The base of a robot's lifting fork needs one pin for two jobs: as the fixed pivot of a scissor arm, and as the axle of a floor roller.

Measured inward from the outer face of the fork's side wall:
- side wall, 0 to 8 mm, and inner lug, 29 to 37 mm, both with 16 mm reamed holes;
- between them either a 12 mm thick arm in a dry 16 mm bush, at 11 to 23 mm, or a 20 mm wide roller;
- a moving bar passes at 42 mm.

The pin may stand out up to 2 mm beyond the wall. The arm pushes with 8.7 kN, or 17.4 kN if one scissor set carries the whole load. The roller brings at most 1.7 kN. Pins are fitted from outside and must be removable.

Yearly need: 4000.

The arm's push decides the size. Between the middles of wall and lug, 29 mm apart, 8.7 kN bends the pin with 62 N m. At 15.97 mm diameter that is 156 MPa, and 312 MPa if one scissor set carries everything. 16MnCr5 has a core for that. Case hardened and ground, its surface also suits the dry bush.

A flat head, 20 x 1.2 mm, stops the pin at the wall. Behind the lug an E-clip holds it, in a 12 mm groove that starts 37.6 mm from the head. The groove is 1.35 mm wide and the clip 1.3 mm thick, which leaves 0.65 mm of end play over the 37 mm stack.

When the pin slides out by that play, its head stands 1.85 mm beyond the wall. A 1.5 mm head would stand out 2.15 mm, 0.15 mm more than allowed.

Only 2.5 mm of shank follow the groove. The pin ends at 41.45 mm, just clear of the moving bar. One length serves arms and rollers, so all 4000 a year are the same pin.

The model, in FreeCAD:

```python
"""Pivot pin."""

import FreeCAD as App
import Part
from FreeCAD import Vector

FORK_W = 186
PIN_D = 16
LUG_FACE_X = 56
PIN_PLAY = 0.03
CLIP_GROOVE = 12
CLIP_W = 1.3
PIN_END = 2.5
END_PLAY = 0.6
PIVOT_GRIP = FORK_W / 2 - LUG_FACE_X + END_PLAY


def half_section(profile):
    """The face of a turned piece, from (diameter, z) points."""
    points = [Vector(d / 2, 0, z) for d, z in profile]
    return Part.Face(Part.makePolygon(points + points[:1]))


def pin_profile(head, head_h, grip, clip=True, d=PIN_D - PIN_PLAY):
    """A headed pin, z = 0 under the head; the groove takes an E-clip DIN 6799-12."""
    groove = grip + CLIP_W + 0.05
    end = groove + PIN_END if clip else grip
    neck = [(d, -grip), (CLIP_GROOVE, -grip), (CLIP_GROOVE, -groove), (d, -groove)] if clip else []
    return [(0, head_h), (head - 1, head_h), (head, head_h - 0.5), (head, 0), (d, 0), *neck, (d, 0.5 - end), (d - 1, -end), (0, -end)]


PIVOT_PIN = (20, 1.2, PIVOT_GRIP)  # head and end play together stay within 2 mm

result = half_section(pin_profile(*PIVOT_PIN)).revolve(Vector(0, 0, 0), Vector(0, 0, 1), 360)
Part.show(result)
```
